We need a removable rear wall for a benchtop lab robot, 300 a year. Fitters and service staff take it off to reach the electronics, among them a mains supply. All room air for the cabin enters here.

Datum: x from the middle, z from the bench, in mm. The hood behind it is 860 wide with its roof at z 792 and outer roof corners of radius 12. Its side walls end at z 126 in corners of radius 2. Its rear flanges carry M4 nuts at x ±416, z 180, 450 and 730, and at x ±150, z 778. The tub below ends at z 125, and its rear face is 1.5 behind the hood's flanges; the two should look flush. The deck plate, its top at z 126, ends 1.5 in front of the flanges' rear face, and from x -408 to 408 nothing else closes the hood's foot there.

A filter mat, 580 x 210, sits on the inside, centred at x 0, z 377. Air may enter only through it. An earth lead ends on an M4 stud at x -370, z 250. A fan keeps the cabin at most 150 Pa below room pressure.

This panel comes off for service, so weight matters more than strength. In 1.5 mm aluminium 5052-H32 it weighs 86 x 66.6 x 0.15 cm x 2.7 g/cm³ = 2.3 kg; steel would be 6.7 kg. The suction is small: 150 Pa x 0.86 x 0.666 m = 86 N. It presses the panel onto the hood's flanges, so the eight screws don't carry it.

It stays a flat laser-cut sheet, 860 x 666 mm, powder coated. The 1.5 mm thickness brings it flush with the tub, and its upper corners, of 12 mm radius, follow the hood's roof. The screw holes are 5 mm for M4, which gives 0.5 mm each way to line it up.

Air enters by 48 slots of 60 x 4 mm. They all lie at least 15 mm inside the mat's edge, so none bypasses it. A finger can't pass a 4 mm slot toward the mains supply.

The panel's foot must not let air past the mat. Its lower corners have a radius of 2 mm, like the hood's; at 12 mm, like the upper ones, they would leave a hole 3 mm wide at each. Under the lower edge a 1 mm slit leads in behind the deck plate. A strip of soft closed-cell foam, 5 mm thick, 10 mm high and 816 mm long, closes it. It is glued inside along the lower edge and hangs 2 mm below it, so the deck plate still squeezes it by 1.5 mm if the panel sits 0.5 mm high in its screw holes. Fitters set the panel on 3 mm high and lower it to its holes, and lift it as much before they take it off, so that the strip doesn't catch on the plate's edge.

Powder insulates the panel from the hood, so it has its own 4 mm hole for the earth stud.

CAD program (FreeCAD, mm):

```python
"""Back panel, drawn flat: y is the height above the bench, and z runs inward from the outer face."""

import FreeCAD as App
import Part
from FreeCAD import Vector

HALF = 430
TOP = 792
SKIN = 1.5
ROOF_R = 12
FOOT_R = 2  # as the hood's lower corners, so that no air passes there
DECK = 126
BACK_SCREWS = [(s * 416, z) for s in (-1, 1) for z in (180, 450, 730)] + [(x, 778) for x in (-150, 150)]
PANEL_STUD = (-370, 250)


def row(pitch, count, at=0):
    return [at + pitch * (k - (count - 1) / 2) for k in range(count)]


def bore(d, points):
    return [Part.makeCylinder(d / 2, SKIN, Vector(x, y, 0)) for x, y in points]


def slot(length, width, x, y):
    r = width / 2
    h = length / 2 - r
    a, b = Vector(x - h, y - r, 0), Vector(x + h, y - r, 0)
    c, d = Vector(x + h, y + r, 0), Vector(x - h, y + r, 0)
    outline = Part.Wire([
        Part.LineSegment(a, b).toShape(),
        Part.Arc(b, Vector(x + h + r, y, 0), c).toShape(),
        Part.LineSegment(c, d).toShape(),
        Part.Arc(d, Vector(x - h - r, y, 0), a).toShape(),
    ])
    return Part.Face(outline).extrude(Vector(0, 0, SKIN))


panel = Part.makeBox(2 * HALF, TOP - DECK, SKIN, Vector(-HALF, DECK, 0))
for r, y in ((ROOF_R, TOP), (FOOT_R, DECK)):
    panel = panel.makeFillet(r, [e for e in panel.Edges if e.BoundBox.ZLength > SKIN / 2 and abs(e.BoundBox.YMin - y) < 1])
# A foam strip, 5 x 10 x 816, is glued inside along the lower edge and hangs 2 below it

cuts = [slot(60, 4, x, z) for x in row(70, 8) for z in (290, 302, 314, 440, 452, 464)]
cuts += bore(5, BACK_SCREWS)
cuts += bore(4, [PANEL_STUD])

result = panel.cut(cuts)
Part.show(result)
```
